Two toothed belts run on the flat side of a robot's wrist and need a closed, splash-tight cover that survives knocks against workpieces.

Datum: the tilt axis, on the wrist's mounting face; x forward, z up, mm.

- Mounting face: the band round two circles, radius 67 at x = 0 and radius 47 at x = -212.
- Six M5 threads, 13 deep, at (39, ±39), (-82, ±52.5) and (-182, ±43).
- Tallest item: a pulley hub 34 across at x = 0, 55 high.
- Pulleys with 49 mm rims at x = 0, -154 and -212, up to 45 high.
- Idlers 47 across at (-104, 8) and (-60, 8); the second one's screw stands 50 high.
- The wrist works close to panels, so bulk outside the belts is unwelcome.
- It comes off for belt changes. 1,500 a year.

The belts need depth only near the middle of the band, so the cover is a dome that narrows outward. Its end radii fall from 66 and 46.6 mm at the finished face to 42 and 36 mm at the top. That takes bulk away where panels come near, and the same slope releases it from a permanent mould. At 1,500 a year, gravity die casting in A356 gives the shape in one pour.

The dome is 61 mm high with a 4 mm wall. Inside, 57 mm remain, 2 mm over the tallest hub.

Each screw stands in a niche let into the dome, on a foot 5 mm thick. The heads stay within the outline and a key reaches them straight from outside. An M5 × 16 screw then has 11 mm in its thread. Only the joint face, screw seats and holes are machined. The joint is plain metal, about 4 mm wide between the screws, and would let splashes in if it were fitted dry. It is bedded in flange sealant, which is renewed at each belt change.

The model, in CadQuery:

```python
"""Wrist belt cover. The tilt axis is the y axis; the mounting face lies at y = -96, and the dome rises toward -y."""

import math
import cadquery as cq

LIGHT_STOCK = 2.5  # machining allowance on the wrist's castings
DRAFT_ANGLE = 2
DRAFT = math.tan(math.radians(DRAFT_ANGLE))
CLEARANCE = {3: 3.4, 4: 4.5, 5: 5.5, 6: 6.6, 8: 9, 10: 11, 12: 13.5, 16: 17.5}  # ISO 273
CHEEK_R = 67
THICK_CHEEK = (-76, -96)
CROSS_X = {"A5": -212, "A6": -154.25}  # 565-5M and 450-5M on 28 teeth, with 1 and 1.5 of slack
BELT_COVER_TAIL, BELT_COVER_DEPTH, BELT_COVER_WALL, BELT_COVER_GRIP = 47, 61, 4, 5
SEAT_DEPTH = 1.5

BELT_FACE = THICK_CHEEK[1]
BELT_COVER_SCREWS = [(x, side * z) for x, z in ((39, 39), (-82, 52.5), (-182, 43)) for side in (1, -1)]
BELT_COVER_TOP = BELT_FACE - BELT_COVER_DEPTH


def hull(y, tail, head):
    """The outline at y of a band drawn round two circles: the tail's at the cross axis, the head's at the origin."""
    x = CROSS_X["A5"]
    angle = math.acos((tail - head) / -x)
    c, s = math.cos(angle), math.sin(angle)
    return (
        cq.Workplane("XZ", origin=(0, y, 0))
        .moveTo(x + tail * c, tail * s)
        .threePointArc((x - tail, 0), (x + tail * c, -tail * s))
        .lineTo(head * c, -head * s)
        .threePointArc((head, 0), (head * c, head * s))
        .close()
        .val()
    )


def lug(plane, width, length, height, radius):
    """A cast pad with draft, whose top lies in the plane."""
    grown = height * DRAFT
    base = cq.Sketch().rect(width + 2 * grown, length + 2 * grown).vertices().fillet(radius + grown)
    pad = cq.Workplane("XY", origin=(0, 0, -height)).placeSketch(base).extrude(height, taper=DRAFT_ANGLE)
    return cq.Workplane(obj=pad.val().moved(cq.Location(plane)))


def niche(x, z, y):
    """The plane at y of the niche round a screw, with its x axis outward."""
    way = cq.Vector(max(x, 0), 0, z).normalized()
    return cq.Plane(origin=cq.Vector(x, y, z) + way * 9, xDir=way, normal=(0, 1, 0))


def belt_cover_body(wall):
    """The dome over the wrist's belts; with a wall, the room in it."""
    foot = hull(BELT_FACE + LIGHT_STOCK + bool(wall), BELT_COVER_TAIL - wall, CHEEK_R - wall)
    top = hull(BELT_COVER_TOP + wall, 36 - wall, 42 - wall)
    dome = cq.Workplane(obj=cq.Solid.makeLoft([foot, top], True))
    return dome.faces("<Y").edges().fillet(14 - wall)


def belt_cover_casting():
    room = belt_cover_body(BELT_COVER_WALL)
    for x, z in BELT_COVER_SCREWS:
        room = room.cut(lug(niche(x, z, BELT_FACE + 5), 38, 20, 66, 9))
    cover = belt_cover_body(0).cut(room)
    for x, z in BELT_COVER_SCREWS:
        cover = cover.cut(lug(niche(x, z, BELT_FACE - BELT_COVER_GRIP - SEAT_DEPTH), 30, 12, 60, 5.5))
    return cover


# Joint face
joint_face = cq.Workplane("XZ", origin=(-90, BELT_FACE, 0)).rect(350, 150).extrude(-2 * LIGHT_STOCK)
cover = belt_cover_casting().cut(joint_face)

# Screw seats and screw holes
niche_floor = cq.Workplane("XZ", origin=(0, BELT_FACE - BELT_COVER_GRIP - SEAT_DEPTH, 0))
cover = (
    cover.copyWorkplane(niche_floor)
    .pushPoints(BELT_COVER_SCREWS)
    .cboreHole(CLEARANCE[5], 10, SEAT_DEPTH)
)

result = cover
```
